A cylinder rod with an M8 thread drives a clamp lever through a 6 mm cross pin. This part connects the two. Measured from the pin's axis down the rod, the thread's tip is at 11.9 mm and its shoulder at 35.9 mm. A 4 mm lock nut must fit between this part and the shoulder, and the length is set by turning the rod.

The lever has two plates, 10.5 mm apart inside, with eyes of 8.5 mm radius round the pin. They lead away at 84° to 116° from the rod as the lever swings. The force is up to 407 N, pushing or pulling, for 500,000 strokes in greased joints near coolant. 2,000 a year.

I saw this from 14 mm square C45 bar, so that its flats take a spanner against the lock nut. Both sides of one end are milled away to leave a tongue 10 mm thick, with 0.25 mm a side between the lever plates. The tongue is rounded to 7 mm radius about the reamed 6 mm hole.

The square shoulders start 10.5 mm below the pin, 1.2 mm clear of the lever's plates at the closest. The block ends at 21 mm, which leaves 14.9 mm down to the rod's shoulder for the nut and for setting.

The M8 thread is 12 mm deep and the rod engages 9.1 mm of it. The tip can still go 2.9 mm further in. The drill's point stops 2.8 mm short of the pin hole. The part is tumbled and zinc plated.

The model, in FreeCAD:

```python
"""Rod end. Square block, tapped M8, with a tongue between the lever's plates; the origin is on the pin's axis, midway through the tongue, and z points away from the rod."""

import math
import FreeCAD as App
import Part
from FreeCAD import Vector

PIN_D = 6
LEAD_IN = 0.3
ROD_END_W, ROD_END_L = 14, 21
TONGUE_T, TONGUE_L, ROD_END_TAP, ROD_END_DRILL = 10, 10.5, 12, 14
M8 = (8, 1.25, 6.8)
DRILL_POINT = 140


def point_length(drill):
    return drill / 2 / math.tan(math.radians(DRILL_POINT / 2))


def eye(d, inner, outer):
    """A pivot hole between two faces of a plate, with a lead-in at each mouth."""
    mouth = d + 2 * LEAD_IN + 1
    along = Vector(0, 1, 0)
    bore = Part.makeCylinder(d / 2, outer - inner + 1, Vector(0, inner - 0.5, 0), along)
    return bore.multiFuse([
        Part.makeCone(d / 2, mouth / 2, LEAD_IN + 0.5, Vector(0, outer - LEAD_IN, 0), along),
        Part.makeCone(d / 2, mouth / 2, LEAD_IN + 0.5, Vector(0, inner + LEAD_IN, 0), -along),
    ])


def blind_thread(tap, drill):
    """A blind M8 hole that rises from z = 0."""
    return Part.makeCylinder(M8[0] / 2, tap).multiFuse([
        Part.makeCone(M8[0] / 2 + LEAD_IN, M8[0] / 2, LEAD_IN),
        Part.makeCylinder(M8[2] / 2, drill),
        Part.makeCone(M8[2] / 2, 0, point_length(M8[2]), Vector(0, 0, drill)),
    ])


r = ROD_END_W / 2
y = -TONGUE_T / 2

block = Part.makeBox(ROD_END_W, ROD_END_W, ROD_END_L - TONGUE_L, Vector(-r, -r, -ROD_END_L))

# Tongue, with a round end about the pin
outline = Part.Wire([
    Part.LineSegment(Vector(-r, y, -TONGUE_L), Vector(r, y, -TONGUE_L)).toShape(),
    Part.LineSegment(Vector(r, y, -TONGUE_L), Vector(r, y, 0)).toShape(),
    Part.Arc(Vector(r, y, 0), Vector(0, y, r), Vector(-r, y, 0)).toShape(),
    Part.LineSegment(Vector(-r, y, 0), Vector(-r, y, -TONGUE_L)).toShape(),
])
tongue = Part.Face(outline).extrude(Vector(0, TONGUE_T, 0))

end = block.fuse(tongue).removeSplitter()
end = end.cut(eye(PIN_D, -TONGUE_T / 2, TONGUE_T / 2))
end = end.cut(blind_thread(ROD_END_TAP, ROD_END_DRILL).translated(Vector(0, 0, -ROD_END_L)))

result = end.removeSplitter()
Part.show(result)
```
